- The lid of a drone's hub: it closes the box formed by six hinge bases and carries an instrument deck.
- From the hub's centre, with x along the side arms: the hinges stand every 60° from +x and take M2.5 screws at 71 and 91 mm, 9 mm to each side of the arm's line.
- Deck posts: M3, at 36 mm across x by 110 mm along y.
- A flight controller, 44 x 66 mm at most, sits centrally on a seat 12 mm below this plate and may stand taller than that. Its plugs, and the solder pads along the edges of the 56 x 88 mm power board below it, must stay in reach.
- Each arm's latch pin rests 100 mm out when locked; the user should be able to judge that from above.
- Loads: 12 N of lift per arm at 337 mm from the centre, and 300 g on the deck at 3 g.
- Outdoor use; 400 a year.

Access decides this plate. A central opening of 54 x 96 mm lets a tall controller stand through it and keeps plugs and pads in reach, with only 1 mm of the board hidden along each side. The deck's screw holes still have 5.4 mm of material between them and the opening.

What remains is a ring that joins the tops of the hinges, so they work as a box with the floor below. G10 laminate of 1.5 mm, routed from sheet, does that without the extra mass of aluminium.

The outline is a twelve-sided figure 200 mm across flats. Its rim therefore lies 100 mm out on each arm's line, exactly over a latch pin that is home. That gives the user a mark to check before flight.

Four 13 x 9 mm windows between the hinges save a little mass. There are shallow straight notches front and rear, two spare M3 holes at the sides and two pairs on the centre line.

CAD program (build123d, mm):

```python
"""Top plate."""

from math import cos, radians, sin, tan
from build123d import *

ARMS = 6
CLEAR = {2: 2.2, 2.5: 2.8, 3: 3.2}
PLATE = 1.5
CORNER = 1.5                    # inside corners of routed windows
HUB_APOTHEM = 100
HUB_CORNER = 5
NOTCH_HALF, NOTCH_EDGE, NOTCH_FLOOR = 17, 94, 92
HINGE_SCREW_R, HINGE_SCREW_Y = (71, 91), 9
OPENING, OPENING_CORNER = (54, 96), 3
TOP_WINDOW, TOP_WINDOW_R, TOP_WINDOW_ANGLE = (13, 9), 67, 30
SPARE_HOLE_X = 44
MAST_HOLE_Y = (65, 81)
DECK_HOLES = (36, 110)
PIVOT_R = 108


def corners(x_pitch, y_pitch):
    """The four places of a rectangular pattern."""
    return [(sx * x_pitch / 2, sy * y_pitch / 2) for sx in (-1, 1) for sy in (-1, 1)]


def turned(point, angle):
    c, s = cos(radians(angle)), sin(radians(angle))
    return point[0] * c - point[1] * s, point[0] * s + point[1] * c


HINGE_HOLES = [(r - PIVOT_R, side * HINGE_SCREW_Y) for r in HINGE_SCREW_R for side in (-1, 1)]
HUB_HOLES = [turned((x + PIVOT_R, y), 360 / ARMS * k) for k in range(ARMS) for x, y in HINGE_HOLES]


def hub_outline(scooped):
    """Twelve sides, with a shallow notch fore and aft, whose floor is scooped or straight."""
    with BuildSketch(mode=Mode.PRIVATE) as outline:
        RegularPolygon(HUB_APOTHEM, 2 * ARMS, major_radius=False, rotation=90 / ARMS)
        peak = HUB_APOTHEM * tan(radians(90 / ARMS))
        with BuildLine() as notch:
            Polyline((NOTCH_HALF, NOTCH_EDGE), (peak, HUB_APOTHEM), (0, HUB_APOTHEM + peak), (-peak, HUB_APOTHEM), (-NOTCH_HALF, NOTCH_EDGE))
            if scooped:
                ThreePointArc((-NOTCH_HALF, NOTCH_EDGE), (0, NOTCH_FLOOR), (NOTCH_HALF, NOTCH_EDGE))
            else:
                Line((-NOTCH_HALF, NOTCH_EDGE), (NOTCH_HALF, NOTCH_EDGE))
        scoop = make_face(mode=Mode.SUBTRACT)
        mirror(scoop, Plane.XZ, mode=Mode.SUBTRACT)
        fillet(outline.vertices(), HUB_CORNER)
        with Locations(*HUB_HOLES):
            Circle(CLEAR[2.5] / 2, mode=Mode.SUBTRACT)
        with GridLocations(2 * SPARE_HOLE_X, 0, 2, 1):
            Circle(CLEAR[3] / 2, mode=Mode.SUBTRACT)
    return outline.sketch


def wire_windows(radius, angle):
    return [Location((*turned((radius, 0), a), 0), (0, 0, a)) for a in (angle, 180 - angle, 180 + angle, -angle)]


outline = hub_outline(scooped=False)
with BuildPart() as plate:
    with BuildSketch():
        add(outline)
        RectangleRounded(*OPENING, OPENING_CORNER, mode=Mode.SUBTRACT)
        with Locations(*wire_windows(TOP_WINDOW_R, TOP_WINDOW_ANGLE)):
            RectangleRounded(*TOP_WINDOW, CORNER, mode=Mode.SUBTRACT)
        with Locations(*corners(*DECK_HOLES), *[(0, side * y) for y in MAST_HOLE_Y for side in (-1, 1)]):
            Circle(CLEAR[3] / 2, mode=Mode.SUBTRACT)
    extrude(amount=PLATE)

result = plate.part
```
